A syringe lies level in a small swinging cradle and pushes a wooden turntable round. This part stands across its nozzle end and takes the barrel's thrust, 11 N in use and 46 N at worst. From the barrel's axis: the end face is 14.6 mm across and carries a hub 5 mm in diameter and 3 mm long, then a cone that must stay free for a tube. The cradle has two level plates, each 3 mm thick. The upper one's top is 7.3 mm below the axis, with a mortise of 14.1 x 3.1 mm; the lower one's top is 25 mm below, with a mortise of 8.1 x 3.1 mm. The lower plate slides on a fixed board. The arm is glued together by a child, and 20,000 are made a year.

The thrust acts above both cradle plates, so the part must stand firm like a post set in two floors. I rout it from 3 mm plywood as a stepped upright.

A round head, 21 mm wide, backs the barrel's end face. Its 5.1 mm hole fits the hub, and at 3 mm the plate covers only the hub's length and leaves the cone to the tube. Under the head, a 14 mm tongue passes through the upper plate and an 8 mm toe enters the lower one. Each width ends in a shoulder, so the two plates are spaced by the part itself and the builder measures nothing.

The toe is 2.7 mm long in a 3 mm plate. It stays 0.3 mm clear of the board that the cradle slides on.

At worst the tongue bends with 46 N x 7.3 mm = 336 N mm on 21 mm³, or 16 MPa, which plywood bears when its face grain runs upright.

The part in CadQuery (millimetres):

```python
"""Nozzle plate."""

import math
import cadquery as cq

PLY = 3
SHORT = 0.3  # tabs end this far inside a sliding face
RELIEF = 0.8
LEAD = 0.3  # lead-in at the mouth of the hub's hole
TAB_R = 0.6  # lead-in on the corners of tabs
GLUED = 0.1
BARREL_D = 14.6
HUB_D = 5
BASE_T = 9
SWIVEL_AXIS_Z = 37
COLLAR_W = 21
COLLAR_TONGUE = 14
COLLAR_TOE = 8


def tab(width, bottom, top):
    """A tab hanging from top to bottom, with its lower corners rounded."""
    return (
        cq.Workplane("XY", origin=(0, bottom, 0))
        .box(width, top - bottom, PLY, centered=(True, False, False))
        .edges("|Z and <Y")
        .fillet(TAB_R)
    )


hole = HUB_D + GLUED

shoulder, step, low = -BARREL_D / 2, BASE_T + PLY - SWIVEL_AXIS_Z, BASE_T + SHORT - SWIVEL_AXIS_Z

collar = (
    cq.Workplane("XY")
    .moveTo(-COLLAR_W / 2, shoulder)
    .lineTo(COLLAR_W / 2, shoulder)
    .lineTo(COLLAR_W / 2, 0)
    .threePointArc((0, COLLAR_W / 2), (-COLLAR_W / 2, 0))
    .close()
    .extrude(PLY)
)

# The centre of a relief for each square inside corner
inset = 0.95 * RELIEF / math.sqrt(2)
centres = [
    (side * (x + inset), y - inset)
    for x, y in [(COLLAR_TOE / 2, step), (COLLAR_TONGUE / 2, shoulder)]
    for side in (1, -1)
]
reliefs = cq.Workplane("XY").pushPoints(centres).circle(RELIEF).extrude(PLY)

result = (
    collar
    .union(tab(COLLAR_TONGUE, step, shoulder))
    .union(tab(COLLAR_TOE, low, step))
    .cut(reliefs)
    .faces(">Z")
    .workplane(origin=(0, 0, PLY))
    .cskHole(hole, hole + 2 * LEAD, 90)
)
```
